Inside a robot's forearm, a drive shaft needs two ball bearings (20 × 42 × 12 mm, 5 kN static) just behind its bevel pinion. Their holder sits across the joint between forearm tube and wrist housing. From that joint, a 92 mm bore runs 27 mm forward into the wrist and 6 mm back into the tube. Ahead of it the wrist narrows to 86 mm. Behind it the tube narrows to 85 mm, and then widens again. The pinion's hub bears on the front bearing at 27 mm, and its teeth push sideways with up to 2.3 kN at 56 mm. An O-ring of 87 mm bore and 3 mm cord must keep the wrist's grease in. Build 1,000 a year.

The pinion overhangs the front bearing's middle by 35 mm, so the distance between the bearings decides the load. Kept within the 33 mm of the two bores, their middles would be 21 mm apart, and the front one would take 2.3 × 56 / 21 = 6.1 kN, more than its 5 kN. A 56 mm neck therefore reaches 32 mm further back into the tube. That spreads them to 53 mm and cuts the load to 3.8 kN.

The large diameter is 91.92 mm. It centres tube and wrist on each other, and the steps in their bores trap it lengthwise. A groove 4 mm wide squeezes the O-ring by a fifth.

Each end has a 42 mm seat, 12 mm deep, and the 36 mm bore between them backs both outer rings. All surfaces are round, so the part is turned from 6061-T6 bar.

The part in OpenSCAD (millimetres):

```openscad
// Bearing carrier. z runs forward along the drive shaft from the wrist's centre, so the joint between tube and wrist is at z = -177.

$fn = 180;

LEAD_IN = 0.5;
WRIST_REAR = -177;
CARRIER_D = 92;

start = -215;
end = -150;
shoulder = WRIST_REAR - 6;
groove = [-168, -164];
lip = [-203, -162];  // between the two bearing seats

spigot_r = 56 / 2;
rim_r = (CARRIER_D - 0.08) / 2;
groove_r = (CARRIER_D - 4.8) / 2;
seat_r = 42 / 2;
lip_r = 36 / 2;

// The contours (radius, z) of the turned piece, with a lead-in on every square outside corner.
outside = [
    [spigot_r - LEAD_IN, start],
    [spigot_r, start + LEAD_IN],
    [spigot_r, shoulder],
    [rim_r - LEAD_IN, shoulder],
    [rim_r, shoulder + LEAD_IN],
    [rim_r, groove[0] - LEAD_IN],
    [rim_r - LEAD_IN, groove[0]],
    [groove_r, groove[0]],
    [groove_r, groove[1]],
    [rim_r - LEAD_IN, groove[1]],
    [rim_r, groove[1] + LEAD_IN],
    [rim_r, end - LEAD_IN],
    [rim_r - LEAD_IN, end]
];

// From the front back to the start.
inside = [
    [seat_r + LEAD_IN, end],
    [seat_r, end - LEAD_IN],
    [seat_r, lip[1]],
    [lip_r + LEAD_IN, lip[1]],
    [lip_r, lip[1] - LEAD_IN],
    [lip_r, lip[0] + LEAD_IN],
    [lip_r + LEAD_IN, lip[0]],
    [seat_r, lip[0]],
    [seat_r, start + LEAD_IN],
    [seat_r + LEAD_IN, start]
];

// A turned piece along z.
module turned(outside, inside) {
    rotate_extrude()
        polygon(concat(outside, inside));
}

turned(outside, inside);
```
